This is the column of a small laboratory stand, on which three fittings slide, swing and are clamped by screws.

- It stands on a deck 14 mm above the bench. The deck is 1.5 mm thick, with a hole 8.2 mm round that has two flats 6.7 mm apart. The column must not turn in it.
- Under the deck come a 3 mm washer with a 9 mm bore and an M8 nut 6.8 mm high, tightened to 5 N m. Nothing may touch the bench.
- The fittings' seats take rods of 7 to 10 mm. Each fitting is 22 mm tall; the lowest stops with its middle 13.5 mm above the deck.
- Each fitting needs at least 280 mm of travel with all three fitted.
- Top at most 450 mm above the bench.
- Bending at the foot: 5 N m.
- Wiped with water and ethanol; 30,000 a year.

Travel sets the length. Of a 392 mm rod, 13.5 mm is lost at the deck, 11 mm at the top and 44 mm to the other two fittings, which leaves 323 mm. The top stands 406 mm above the bench.

Bright S235 bar of 10 mm fits the seats and leaves a 1 mm shoulder round an M8 foot. Under 5 N m of bending the rod carries 5,000 / 98 = 51 MPa; the tightened nut pulls with about 3,100 N, which is 3,100 / 33 = 94 MPa in the foot's core. The foot is turned 12.5 mm long: it passes deck, washer and nut (11.3 mm) and ends 1.5 mm above the bench.

Two milled flats, 6.5 mm apart, key it in the hole. They only just clear the thread's 6.47 mm core, so the core stays whole. The first 2.5 mm under the shoulder has no thread, which gives the deck a plain face to bear on.

The top edge is rounded to 4 mm, so that fittings slip on easily and a hand meets no sharp rim. The rod is plated against the wiping; the thread is masked and oiled.

The part in build123d (millimetres):

```python
"""Upright. z = 0 is the shoulder, which stands on the deck, 14 mm above the bench."""

from build123d import *

ROD_D, ROD_L, DOME_R = 10, 392, 4
STUD_D = 8
STUD_L = 12.5
STUD_CHAMFER = 1
STUD_AF = 6.5

with BuildPart() as rod:
    with BuildSketch(Plane.XZ) as half:
        Polygon((0, -STUD_L), (STUD_D / 2 - STUD_CHAMFER, -STUD_L), (STUD_D / 2, STUD_CHAMFER - STUD_L), (STUD_D / 2, 0),
                (ROD_D / 2, 0), (ROD_D / 2, ROD_L), (0, ROD_L), align=None)
        fillet(half.vertices().group_by(Axis.Y)[-1].sort_by(Axis.X)[-1], DOME_R)
    revolve(axis=Axis.Z)
    with BuildSketch():  # the flats
        Circle(ROD_D / 2)
        Rectangle(ROD_D, STUD_AF, mode=Mode.SUBTRACT)
    extrude(amount=-STUD_L, mode=Mode.SUBTRACT)

result = rod.part
```
